- Holds the stator and upper bearing of a flat brushless motor in an exoskeleton's thigh.
- Datum: motor axis; z from the base plate's underside.
- Stator: 60.4 mm across, stack at z = 20.5 to 28.5, windings and sensors up to 33.7.
- Bearing: 4 × 9 × 4, z = 35.2 to 39.2.
- Lid: closes it from below at z = 14, with a 60.4 mm spigot 1.5 mm high.
- M2 screws pass at (24, 24) and (24, -24) down to the base plate. The motor shifts 0.5 mm each way along x to tighten its belt.
- From z = 35.8 up it stands in a 66.3 mm round opening; below that there is room for lugs round the screws. A cover slides over it at z = 40.3.
- Leads up to 1.8 mm thick cross its top at y = ±20. Its own leave toward +x at z = 32.4.
- Load: 1.03 Nm and 135 N of belt pull; motor heat.
- 20 a year.

Stator and bearing must share an axis, so their seats are turned in one chucking. Aluminium 7075 carries the winding's heat to the outside.

The outside is 65 mm: in the 66.3 mm opening that leaves room for the 0.5 mm shift. The stator's bore of 60.44 mm leaves a 2.3 mm wall and ends in a shoulder at z = 28.5, against which the stator is bonded. The lid's spigot fits the same bore.

The roof is 4 mm thick to hold the bearing. Two pockets thin it to 1.3 mm on either side, to save weight. Two channels, 10 wide and 2.2 deep, let the leads pass under the sliding cover.

Lugs up to z = 21 take the two screws. Their holes are 3 mm, so M2 screws allow the shift, and 5 mm flutes above them give the key a way in; they thin the wall round the stator to 1.3 mm there. A 6 mm side hole lets the motor's own leads out.

CAD program (build123d, mm):

```python
"""Motor housing."""

from functools import cache
from math import cos, dist, radians, sin
from build123d import *

LEAD_IN = 0.3
TAIL_BEARING = (4, 9, 4)
TAIL_RELIEF = 7
CAN_SEAT_Z = 35.2
END_FLOAT = 0.1  # one seat of each shaft is this much deeper, so that closing up doesn't load its bearings
SEAT_PLAY = 0.008  # H7: the inner rings are pressed on their k5 journals first, and the outer rings slide into their seats
CAN_D, CAN_Z, CAN_TOP, CAN_ROOF, CAN_BORE = 65, 14, 40, 36, 59.6
ROOF_POCKET, ROOF_POCKET_X, ROOF_POCKET_Z = (20, 27, 5.2), 17, 38.7
STATOR_D = 60.4
STACK_Z = (20.5, 28.5)
LUG_R = 34
LUG_D = 6.4
LUG_TOP = 21
LUGS = [(LUG_R * cos(radians(a)), LUG_R * sin(radians(a))) for a in (45, -45)]
TENSION = 0.5
LUG_HOLE, LUG_FLUTE = 2 + 2 * TENSION, 5
WIRE_HOLE_D = 6
WIRE_HOLE_Z = 32.4
CHANNEL_Y, CHANNEL_W, CHANNEL_DEPTH = 20, 10, 2.2  # two wire channels across the roof
UP = (Align.CENTER, Align.CENTER, Align.MIN)
DOWN = (Align.CENTER, Align.CENTER, Align.MAX)
MIDDLE = [(0, 0)]


def level(z):
    return Plane.XY.offset(z)


def boss(d, z0, z1, spots=MIDDLE, mode=Mode.ADD):
    with Locations(*[(x, y, z0) for x, y in spots]):
        Cylinder(d / 2, z1 - z0, align=UP, mode=mode)


def bore(d, z0, z1, spots=MIDDLE):
    boss(d, z0, z1, spots, Mode.SUBTRACT)


def half_section(corners):
    """The outline of a turned piece, from (diameter, z) corners."""
    with BuildSketch(Plane.XZ) as section:
        Polygon(*[(d / 2, z) for d, z in corners], align=None)
    return section.sketch


@cache
def lugged_plan():
    with BuildSketch() as plan:
        Circle(CAN_D / 2)
        with Locations(*LUGS):
            Circle(LUG_D / 2)
        fillet([v for v in plan.vertices() if min(dist((v.X, v.Y), lug) for lug in LUGS) < LUG_D and abs(dist((v.X, v.Y), (0, 0)) - CAN_D / 2) < 0.01], 3.2)
    return plan.sketch


CAN_SEAT_TOP, TAIL_SEAT_D = CAN_SEAT_Z + TAIL_BEARING[2] + END_FLOAT, TAIL_BEARING[1] + SEAT_PLAY
CAN_ROOM = [(STATOR_D + 0.04 + 2 * LEAD_IN, CAN_Z), (STATOR_D + 0.04, CAN_Z + LEAD_IN), (STATOR_D + 0.04, STACK_Z[1]), (CAN_BORE, STACK_Z[1]), (CAN_BORE, CAN_ROOF),
            (TAIL_SEAT_D + 2 * LEAD_IN, CAN_ROOF), (TAIL_SEAT_D, CAN_ROOF + LEAD_IN), (TAIL_SEAT_D, CAN_SEAT_TOP), (TAIL_RELIEF, CAN_SEAT_TOP), (TAIL_RELIEF, CAN_TOP)]


@cache
def roof_pockets():
    with BuildSketch() as pockets:
        with Locations((ROOF_POCKET_X, 0), (-ROOF_POCKET_X, 0)):
            RectangleRounded(*ROOF_POCKET)
    return pockets.sketch


@cache
def make_motor_housing():
    with BuildPart() as can:
        boss(CAN_D, CAN_Z, CAN_TOP)
        extrude(level(CAN_Z) * lugged_plan(), LUG_TOP - CAN_Z)
        revolve(half_section([(0, CAN_Z), *CAN_ROOM, (0, CAN_TOP)]), mode=Mode.SUBTRACT)
        extrude(level(CAN_ROOF) * roof_pockets(), ROOF_POCKET_Z - CAN_ROOF, mode=Mode.SUBTRACT)
        bore(LUG_HOLE, CAN_Z, LUG_TOP, LUGS)
        bore(LUG_FLUTE, LUG_TOP, CAN_TOP, LUGS)
        with Locations((0, CHANNEL_Y, CAN_TOP), (0, -CHANNEL_Y, CAN_TOP)):
            Box(CAN_D, CHANNEL_W, CHANNEL_DEPTH, align=DOWN, mode=Mode.SUBTRACT)
        with Locations(Location((CAN_D / 2, 0, WIRE_HOLE_Z), (0, 90, 0))):
            Cylinder(WIRE_HOLE_D / 2, 12, mode=Mode.SUBTRACT)
    return can.part


result = make_motor_housing()
```
